The hollow back of a robotic hand's palm needs a removable cover that also houses the finger cables. Take x across the palm, z up from the wrist, and depth from the palm's back face. The cover follows the palm's outline, x -54.5 to 55.3, from above the wrist boss at z 12 to the stepped finger seats. The palm has M2 inserts at (-28, 80), (28, 72), (44, 46), (33, 25) and (-14, 52.5), and 2.8 mm holes, 2.4 deep, at (50, 53) and (40, 35). Each finger has three flat cables, 3.6 mm wide: two enter over the top edge at x -42, -14, 14 and 42, and the third comes out of the finger's seat below that edge. Together they stack to 4.1 mm behind the face. A 10.2 x 5.2 power socket at (22, 16.8) and a 7.6 x 5.8 bus socket at (5.7, 16.8) must be reachable, and their cables need an anchor against tugs. Indoor use; 10 a year.

The only loads are screws and a tug on a cable, and ten a year pay for no mould, so I print it in PA12 powder. The skin is 1.8 mm thick. Where cables run, a hood stands 5.8 mm off the palm's face. With a 1.5 mm roof it has 4.3 mm inside, 0.2 more than the stack of three. Its mouths are 5 mm wide over each finger seat, for cables of 3.6 mm.

Five M2 screws hold the cover. Under the hood they pass 7 mm columns, so the heads still clamp on the skin and short screws will do. Two pegs of 2.4 mm, 2 mm long, place the cover before the screws go in. The hood ends at z 23, above both sockets, which come out through openings with at least 0.5 mm of room a side. A small bridge on the hood at (12, 32) takes a cable tie for the arm's cables, so a tug does not reach the board.

The model, in build123d:

```python
"""Back cover. Closes the palm; its hood takes the leads in over each seat and down to the board, and both inlets stand out of it.
y runs toward the back of the hand, and the palm's back face lies at y = 16.2."""

from build123d import *

HALF_W = 13  # half a finger's width, rounded up so that a servo and its two bearings fit
HALF_T = 10  # half a finger's thickness, and the radius of barrels and cheeks
PITCH = 28  # finger to finger
STAGGER = 12  # step in height from finger to finger
TOP_SEAT_Z = 111  # spread axis of the middle finger above the wrist face
SWING_R = 10.5  # room that a barrel or cheek needs round its axis
GAP = 0.2  # play a side between printed pieces
LEAD_IN = 0.4
M2_CLEAR = 2.4
M2_HEAD_BORE = 4.4
LEAD_D = 0.9
LEAD_WIRES = 4
LEAD_W = LEAD_WIRES * LEAD_D
SADDLE_L = 6
SADDLE_H = 2.5
SADDLE_T = 1.2
SADDLE_WAY = 3
FINGERS = {"index": (-1.5 * PITCH, TOP_SEAT_Z - STAGGER), "middle": (-0.5 * PITCH, TOP_SEAT_Z),
           "ring": (0.5 * PITCH, TOP_SEAT_Z - STAGGER), "little": (1.5 * PITCH, TOP_SEAT_Z - 2 * STAGGER)}
BACK_Y = 2 * HALF_W - HALF_T + GAP
LEFT_X, RIGHT_X, LEFT_Z, RIGHT_Z = -54.5, 55.3, 66, 52.5
SEAT_STEPS_X = (-26.8, 1.5, 29.5)
COLUMN_LEFT_X, COLUMN_RIGHT_X, COLUMN_LEFT_Z = -7.7, 21.5, 46
STRUT_FOOT_X = 28.8
STRUT_FOOT_Z = 9
UPPER_WINDOW = [(-20.3, 65.3), (-6.2, 65.3), (-6.2, 72.3), (0.8, 72.3), (0.8, 76.4), (-20.3, 76.4)]
LOWER_WINDOW = [(COLUMN_RIGHT_X, 31), (34.2, 31), (38.2, 54), (COLUMN_RIGHT_X, 54)]
BOSS_H = 12
COVER_T, HOOD_Y, HOOD_WALL, HOOD_MOUTH_W = 1.8, 22, 1.5, 5
HOOD_RIGHT_Z, HOOD_COLUMN_X, HOOD_FOOT_Z, HOOD_SETBACK, HOOD_SADDLE = 58, 19, 23, 2, (12, 32)
COVER_SCREWS, COVER_BOSS_D = [(-28, 80), (28, 72), (44, 46), (33, 25), (-14, 52.5)], 7
COVER_PEGS, PEG_D, PEG_L = [(50, 53), (40, 35)], 2.4, 2
INLET_PLAY = 0.5
BOARD_AT = (7.5, 7, 41)
INLET_Y, POWER_X, BUS_X = -24.2, -14.5, 1.8
POWER_L = 10.2
POWER_W = 5.2
BUS_L = 7.6
BUS_W = 5.8


def across(x):
    """Sketch plane square to x: the sketch's axes are y and z."""
    return Plane.YZ.offset(x)


def facing(y):
    """Sketch plane square to y, looking to the front: the sketch's axes are x and z."""
    return Plane.XZ.offset(-y)


def along_y(x=0, z=0):
    """A plane whose normal runs along y through (x, z)."""
    return Plane((x, 0, z), x_dir=(-1, 0, 0), z_dir=(0, 1, 0))


def span(u0, u1, v0, v1):
    """A rectangle by its edges."""
    return Face(Wire.make_polygon([(u0, v0), (u1, v0), (u1, v1), (u0, v1)]))


def turned(steps, plane=Plane.XY):
    """A body of revolution about the plane's normal, through (diameter, height) corners."""
    corners = [(0, 0, steps[0][1]), *[(d / 2, 0, h) for d, h in steps], (0, 0, steps[-1][1])]
    return Solid.revolve(Face(Wire.make_polygon(corners)), 360, Axis.Z).moved(plane.location)


def saddle():
    """A bridge for a cable tie; it stands on y = 0, and the leads run over it along z."""
    with BuildPart() as bridge:
        with BuildSketch(across(0)):
            add(span(0, SADDLE_H, -SADDLE_L / 2, SADDLE_L / 2))
            add(span(0, SADDLE_H - SADDLE_T, -SADDLE_WAY / 2, SADDLE_WAY / 2), mode=Mode.SUBTRACT)
        extrude(amount=LEAD_W / 2, both=True)
    return bridge.part


def seat_steps():
    """The stepped top of the palm, from right to left."""
    edges = [LEFT_X, *SEAT_STEPS_X, RIGHT_X]
    return [(edges[k + side], z - SWING_R) for k, (_, z) in enumerate(FINGERS.values()) for side in (0, 1)][::-1]


def palm_outline():
    with BuildSketch() as outline:
        Polygon((COLUMN_LEFT_X, STRUT_FOOT_Z), (STRUT_FOOT_X, STRUT_FOOT_Z), (RIGHT_X, RIGHT_Z), *seat_steps(),
                (LEFT_X, LEFT_Z), (COLUMN_LEFT_X, COLUMN_LEFT_Z), align=None)
        Polygon(*UPPER_WINDOW, align=None, mode=Mode.SUBTRACT)
        Polygon(*LOWER_WINDOW, align=None, mode=Mode.SUBTRACT)
    return outline.sketch


def hood_outline():
    with BuildSketch() as outline:
        Polygon((COLUMN_LEFT_X, HOOD_FOOT_Z), (HOOD_COLUMN_X, HOOD_FOOT_Z), (HOOD_COLUMN_X, HOOD_RIGHT_Z), (RIGHT_X, HOOD_RIGHT_Z),
                *seat_steps(), (LEFT_X, LEFT_Z), (COLUMN_LEFT_X, COLUMN_LEFT_Z), align=None)
        with BuildSketch(mode=Mode.SUBTRACT):
            Polygon(*UPPER_WINDOW, align=None)
            offset(amount=HOOD_SETBACK, kind=Kind.INTERSECTION)
    return outline.sketch


skin_y, roof_y = BACK_Y + COVER_T, HOOD_Y - HOOD_WALL
with BuildPart() as cover:
    with BuildSketch(facing(skin_y)):
        add(palm_outline())
        add(span(LEFT_X, RIGHT_X, 0, BOSS_H + GAP), mode=Mode.SUBTRACT)
        for x, length, width in ((POWER_X, POWER_L, POWER_W), (BUS_X, BUS_L + 2 * INLET_PLAY, BUS_W)):
            with Locations((BOARD_AT[0] - x, BOARD_AT[2] + INLET_Y)):
                Rectangle(length + 2 * INLET_PLAY, width + 2 * INLET_PLAY, mode=Mode.SUBTRACT)
    extrude(amount=COVER_T)
    with BuildSketch(facing(HOOD_Y)):
        add(hood_outline())
    extrude(amount=HOOD_Y - skin_y)
    with BuildSketch(facing(roof_y)):
        add(hood_outline())
        offset(amount=-HOOD_WALL, kind=Kind.INTERSECTION)
        add([span(x - HOOD_MOUTH_W / 2, x + HOOD_MOUTH_W / 2, z - SWING_R - HOOD_WALL, z) for x, z in FINGERS.values()])
        with Locations(*COVER_SCREWS):
            Circle(COVER_BOSS_D / 2, mode=Mode.SUBTRACT)
    extrude(amount=roof_y - BACK_Y, mode=Mode.SUBTRACT)
    # The arm's cables are tied down here
    with Locations((HOOD_SADDLE[0], HOOD_Y, HOOD_SADDLE[1])):
        add(saddle())
    add([turned([(M2_CLEAR, BACK_Y), (M2_CLEAR, skin_y), (M2_HEAD_BORE, skin_y), (M2_HEAD_BORE, HOOD_Y)], along_y(*at))
         for at in COVER_SCREWS], mode=Mode.SUBTRACT)
    add([turned([(PEG_D - 2 * LEAD_IN, BACK_Y - PEG_L), (PEG_D, BACK_Y - PEG_L + LEAD_IN), (PEG_D, BACK_Y)], along_y(*at))
         for at in COVER_PEGS])

result = cover.part
```
